Please design the plate that joins the front and rear steering units on one side of the robot. 120 a year, outdoors. Datum: centre of its underside; x along the robot, y towards the robot's middle.

- Steering units at x = ±290: a 104 mm spigot passes down through, a 128 mm flange rests on top, six M6 screws on a 116 mm circle from 0°.
- From each of those centres: 10 mm stop pins at (±65.3, 34.7), M8 × 1 switches at (±71.1, 20.4).
- Pivot block below: M8 screws at (±32, ±35).
- On top, permanently joined: a tube 40 wide, 60 high and 380 long, centred; 8 mm ribs from (±156, ±20), running 144 mm outwards at 22°.
- Rubber stops press on the top at x = ±130, y = 25 to 50.

Each wheel puts 220 N m of bending and 1.1 kN upwards into its end.

On its own, a plate 90 wide and 12 thick has a modulus of (90 − 2 × 9) × 12² / 6 = 1,728 mm³ across two of the pivot screws' holes, and 220 N m with 1.1 kN at 258 mm would give 504,000 / 1,728 = 292 MPa, over the 276 MPa yield of 6061-T6. With the tube and ribs on top it only has to be a good flange, so 12 mm stays. It also gives the M6 threads two diameters.

The middle is 90 mm wide. That leaves 10 mm from the pivot screws' centres to the edge, and puts 20 mm of each rubber stop on the plate beside the tube. From x = 160 to 270 it flares to 168 mm, because the ribs end about 81 mm off the centreline. The ends are rounded at 84 mm radius, which leaves 5 mm outside the stop pins.

The outline is laser-cut and its edges broken by 0.5 mm. Eyes, threads and reamed pin holes are machined after welding, so that distortion doesn't move the steering axes.

CAD program (FreeCAD, mm):

```python
"""Rocker plate."""

import math
import FreeCAD as App
import Part
from FreeCAD import Vector


def ring(circle, count, start=0):
    """Points spaced evenly on a circle of that diameter."""
    return [polar(circle / 2, start + k * 360 / count) for k in range(count)]


def polar(radius, angle):
    return (radius * math.cos(math.radians(angle)), radius * math.sin(math.radians(angle)))


def pair(x, y):
    return [(-x, y), (x, y)]


def four(x, y):
    return pair(x, -y) + pair(x, y)


CENTRE = [(0, 0)]
CLEAR = {3: 3.4, 4: 4.5, 5: 5.5, 6: 6.6, 8: 9, 10: 11}
EDGE = 0.5  # chamfer on the outline's edges and at the eyes' mouths
SLIP = 0.03  # the stop pins' holes are so much under size, for a press fit
WHEELBASE = 580
NOSE_D = 104
NOSE_BOLTS = ring(116, 6)
STOP_PINS = pair(*polar(74, 28))
LIMIT_SWITCHES = pair(*polar(74, 16))
ROCKER_T = 12
ROCKER_W = 90
ROCKER_EYE = 84
ROCKER_FLARE = (160, 270)
PIVOT_HUB_BOLTS = four(32, 35)


def mirrored(half):
    """Corners of an outline that is symmetric about x = 0, from those on the right going up."""
    return half + [(-c[0], *c[1:]) for c in half[::-1]]


def drill(part, places, d, start, end):
    return part.cut([Part.makeCylinder(d / 2, end - start, Vector(x, y, start)) for x, y in places])


def lead_in(part, places, d, mouth, size=EDGE):
    """The chamfer at a bore's upper mouth."""
    return part.cut([Part.makeCone(d / 2, d / 2 + size, size, Vector(x, y, mouth - size)) for x, y in places])


def on_both_eyes(places):
    return [(x + side * WHEELBASE / 2, y) for side in (-1, 1) for x, y in places]


def rocker_blank():
    """It widens under the gussets, out to the eyes."""
    eye, (narrow, wide) = WHEELBASE / 2, ROCKER_FLARE
    edge = [(eye, ROCKER_EYE), (wide, ROCKER_EYE), (narrow, ROCKER_W / 2)]
    outline = []
    for side in (1, -1):
        outline += Part.makePolygon([Vector(side * x, side * y, 0) for x, y in mirrored(edge)]).Edges
        outline.append(Part.Arc(
            Vector(-side * eye, side * ROCKER_EYE, 0),
            Vector(-side * (eye + ROCKER_EYE), 0, 0),
            Vector(-side * eye, -side * ROCKER_EYE, 0),
        ).toShape())
    blank = Part.Face(Part.Wire(outline)).extrude(Vector(0, 0, ROCKER_T))
    corners = [e for e in blank.Edges
               if abs(e.CenterOfMass.z - ROCKER_T / 2) < 0.01 and abs(e.CenterOfMass.x) < wide + 1]
    return blank.makeFillet(30, corners)


plate = rocker_blank()
plate = plate.makeChamfer(EDGE, [e for e in plate.Edges if abs(e.CenterOfMass.z - ROCKER_T / 2) > 0.01])
plate = drill(plate, on_both_eyes(CENTRE), NOSE_D, 0, ROCKER_T)
plate = lead_in(plate, on_both_eyes(CENTRE), NOSE_D, ROCKER_T)
plate = drill(plate, on_both_eyes(NOSE_BOLTS), 6, 0, ROCKER_T)  # tapped M6
plate = drill(plate, on_both_eyes(STOP_PINS), 10 - SLIP, 0, ROCKER_T)  # reamed
plate = drill(plate, on_both_eyes(LIMIT_SWITCHES), 8, 0, ROCKER_T)  # tapped M8 x 1, for switches to IEC 60947-5-2
plate = drill(plate, PIVOT_HUB_BOLTS, CLEAR[8], 0, ROCKER_T)

result = plate
Part.show(result)
```
